Where a drone's leg strut crosses the tube that carries its cargo, a two-part clamp joins them, and this is the half that receives the screws. From the crossing of the axes, x outward and z up, both tubes are 16 mm across; the strut leans 20° outward going down, and the horizontal tube comes from inboard and ends at x = -11.7. The other half meets this one at the plane through both axes and sends M3 screws through at (-33, ±12.5), (-17.2, 12.5), (8.1, 12.5), (-8.1, -12.5), (17.2, -12.5) and (-26, 0), the last through the horizontal tube. Flight hangs 106 N on the joint, a hard landing pulls the tube inboard with 160 N, and a battery box gusset ends at x = -40.4; outdoor use, 400 a year.

This half must grip two tubes at an angle without crushing them, and hold seven threads. I mill it from 6061-T6, which takes M3 threads directly and stands weather once anodised.

It is 34 mm high and reaches 12 mm from the tubes' plane, which leaves 4 mm behind each tube. The face stands 0.3 mm back from that plane, so the screws close on the tubes before the halves can touch. The threads run right through, giving six of the screws 11.7 mm to use. The seventh, at (-26, 0), crosses the tube's bore and has only the 4 mm behind it, which is enough for a key.

The screw at (-26, 0) keys the horizontal tube. If it took the landing's 160 N alone, it would press on the two 2 mm tube walls with 160 / (3 x 4) = 13 MPa.

The inner end stops at x = -40, 0.4 mm from the gusset, so the box can't slide. The outer edge follows the strut's lean.

CAD program (CadQuery, mm):

```python
"""Tapped leg bracket."""

import math
import cadquery as cq

TUBE_D = 16
SPLAY = 20
HALF_GAP = 0.3
BRACKET_IN = -40
BRACKET_OUT = 18
BRACKET_H = 34
BRACKET_T = 12
BRACKET_PIN = -26
BRACKET_SCREWS = [(-33, 12.5), (-17.2, 12.5), (8.1, 12.5), (-33, -12.5), (-8.1, -12.5), (17.2, -12.5), (BRACKET_PIN, 0)]

FRONT = "XZ"  # x to the right, z up, offsets toward -y
STRUT_WAY = cq.Vector(math.sin(math.radians(SPLAY)), 0, -math.cos(math.radians(SPLAY)))  # down the strut

lean, top = math.tan(math.radians(SPLAY)) * BRACKET_H / 2, BRACKET_H / 2

# Origin where strut and cross tube meet
half = (
    cq.Workplane(FRONT)
    .workplane(offset=HALF_GAP)
    .polyline([(BRACKET_IN, -top), (BRACKET_OUT + lean, -top), (BRACKET_OUT - lean, top), (BRACKET_IN, top)])
    .close()
    .extrude(BRACKET_T - HALF_GAP)
    .edges("|Y")
    .fillet(5)
)

strut = (
    cq.Workplane(cq.Plane(origin=STRUT_WAY * -BRACKET_H, xDir=(0, 1, 0), normal=STRUT_WAY))
    .circle(TUBE_D / 2)
    .extrude(2 * BRACKET_H)
)
cross_tube = cq.Workplane("YZ", origin=(BRACKET_IN, 0, 0)).circle(TUBE_D / 2).extrude(-BRACKET_IN)
screws = cq.Workplane(FRONT).pushPoints(BRACKET_SCREWS).circle(3 / 2).extrude(BRACKET_T)

result = half.cut(strut).cut(cross_tube).cut(screws)
```
